- Joins a 15-inch monitor to the end of its support arm.
- Datum: the centre of the monitor's mounting pattern.
- Monitor: 2.5 kg, 335 x 272 mm, VESA 75, that is four M4 threads on a 75 mm square, 8 mm deep. Its back is flat and lies against this part.
- Arm: a face 44 mm wide and 20 mm high, centred on the datum, with two M5 threads at 14 mm left and right.
- The monitor must come off while the arm stays in place.
- Load: a pull of 100 N by hand at the monitor's top edge.
- Indoors; 200 a year.

The monitor's back must lie flat, yet the arm's screws enter from that same side. Countersunk M5 heads solve it: they need 3.1 mm, so a 5 mm plate takes them flush and keeps 1.9 mm beneath.

The plate is 95 mm square with 8 mm corners, which leaves 7.75 mm outside each VESA hole. These holes lie clear of the arm's face, so four M4 x 10 screws can be reached from behind and the monitor comes off alone. Each enters its thread by 5 mm.

A pull at the top edge acts 136 mm above the M5 screws, where the plate bends. Counting only the 44 mm in front of the arm, less two countersinks of 11.2 mm, leaves 21.6 mm: 100 x 136 / (21.6 x 5² / 6) = 151 MPa at most, below the 240 MPa at which 6061-T6 yields. The two M5 screws take about 100 x 146 / 10 = 1460 N together.

A flat outline suits the laser. The holes are then drilled in a jig, and the plate is powder-coated black.

CAD program (build123d, mm):

```python
"""Monitor plate, drawn where it stands in the machine: the brief's datum is at x = -338, y = 695, z = 667. Z is up; the monitor lies on the face at y = 695, the arm on that at y = 700."""

import math
from functools import cache
from itertools import product as grid
from typing import NamedTuple
from build123d import *

X, Y, Z = Vector(1, 0, 0), Vector(0, 1, 0), Vector(0, 0, 1)
AXES = {"X": X, "Y": Y, "Z": Z}
ADD, CUT = Mode.ADD, Mode.SUBTRACT
BOTH = (-1, 1)
MONITOR = (-338, 667)
MONITOR_Y = (650, 695)
VESA = 75
CLEARANCE = {2.5: 2.9, 3: 3.4, 4: 4.5, 5: 5.5, 6: 6.6, 8: 9}
COUNTERBORE = {2.5: 5, 3: 6, 4: 8, 5: 9.5, 6: 11, 8: 14}


class Screws(NamedTuple):
    """A set of like screws: where their heads bear, the way the heads look, and how deep they are sunk."""
    kind: str
    d: float
    length: float
    way: Vector
    at: list
    sink: float = 0

    @property
    def name(self):
        if self.kind == "ISO2338":
            return f"Dowel {self.d}x{self.length}"
        return f"{dict(ISO4762='Cap', ISO7380='Button', ISO10642='Countersunk', ISO4026='Set')[self.kind]} screw M{self.d}x{self.length}"


def screws(kind):
    return lambda d, length, way, at, sink=0: Screws(kind, d, length, way, [Vector(p) for p in at], sink)


cap, button, sunk, grub, dowel = map(screws, ("ISO4762", "ISO7380", "ISO10642", "ISO4026", "ISO2338"))


def square(u, v, across, along=None):
    return [(u + i * across / 2, v + j * (along or across) / 2) for i, j in grid(BOTH, BOTH)]


def point(axis, u, v, w):
    """u and v lie across the axis, w along it."""
    return Vector({"X": (w, u, v), "Y": (u, w, v), "Z": (u, v, w)}[axis])


def on(axis, w, spots):
    return [point(axis, u, v, w) for u, v in spots]


S_VESA = cap(4, 10, Y, on("Y", MONITOR_Y[1] + 5, square(*MONITOR, VESA)))
S_MONITOR_ARM = sunk(5, 16, -Y, [(MONITOR[0] + s * 14, MONITOR_Y[1], MONITOR[1]) for s in BOTH])


def outline(axis, w, corners):
    """A face across the axis at w, through corners (u, v) or (u, v, radius)."""
    spots, runs = [point(axis, *c[:2], w) for c in corners], []
    for k, (here, corner) in enumerate(zip(spots, corners)):
        r = corner[2] if len(corner) > 2 else 0
        back, ahead = (spots[k - 1] - here).normalized(), (spots[(k + 1) % len(spots)] - here).normalized()
        half = math.radians(back.get_angle(ahead)) / 2
        middle = here + (back + ahead).normalized() * (r / math.sin(half) - r) if r else None
        runs.append((here + back * (r / math.tan(half)), middle, here + ahead * (r / math.tan(half))))
    edges = []
    for (start, middle, end), following in zip(runs, runs[1:] + runs[:1]):
        if middle is not None:
            edges.append(Edge.make_three_point_arc(start, middle, end))
        if (following[0] - end).length > 1e-5:
            edges.append(Edge.make_line(end, following[0]))
    return Face(Wire(edges))


def rect(u0, u1, v0, v1, r=0):
    return [(u0, v0, r), (u1, v0, r), (u1, v1, r), (u0, v1, r)]


def around(u, v, width, height, r=0):
    return rect(u - width / 2, u + width / 2, v - height / 2, v + height / 2, r)


def prisms(axis, outlines, a, b, mode=ADD):
    extrude([outline(axis, a, corners) for corners in outlines], amount=abs(b - a), dir=AXES[axis] * math.copysign(1, b - a), mode=mode)


def prism(axis, corners, a, b, mode=ADD):
    prisms(axis, [corners], a, b, mode)


def flat(sets):
    """Screw sets from any nesting of lists and pairs."""
    for s in sets:
        yield from [s] if isinstance(s, Screws) else flat(s.values() if isinstance(s, dict) else s)


def pass_holes(*sets):
    """Clearance holes, with their counterbores and countersinks."""
    tools = []
    for s in flat(sets):
        for p in s.at:
            tools.append(Solid.make_cylinder(CLEARANCE[s.d] / 2, s.length, Plane(p, z_dir=-s.way)))
            if s.kind == "ISO10642":
                tools.append(Solid.make_cone(1.12 * s.d, s.d / 2, 0.62 * s.d, Plane(p, z_dir=-s.way)))
            if s.sink:
                tools.append(Solid.make_cylinder(COUNTERBORE[s.d] / 2, s.sink, Plane(p, z_dir=s.way)))
    add(tools, mode=CUT)


@cache
def make_monitor_plate():
    """VESA 75."""
    with BuildPart() as plate:
        prism("Y", around(*MONITOR, VESA + 20, VESA + 20, 8), MONITOR_Y[1], MONITOR_Y[1] + 5)
        pass_holes(S_VESA, S_MONITOR_ARM)
    return plate.part


result = make_monitor_plate()
```
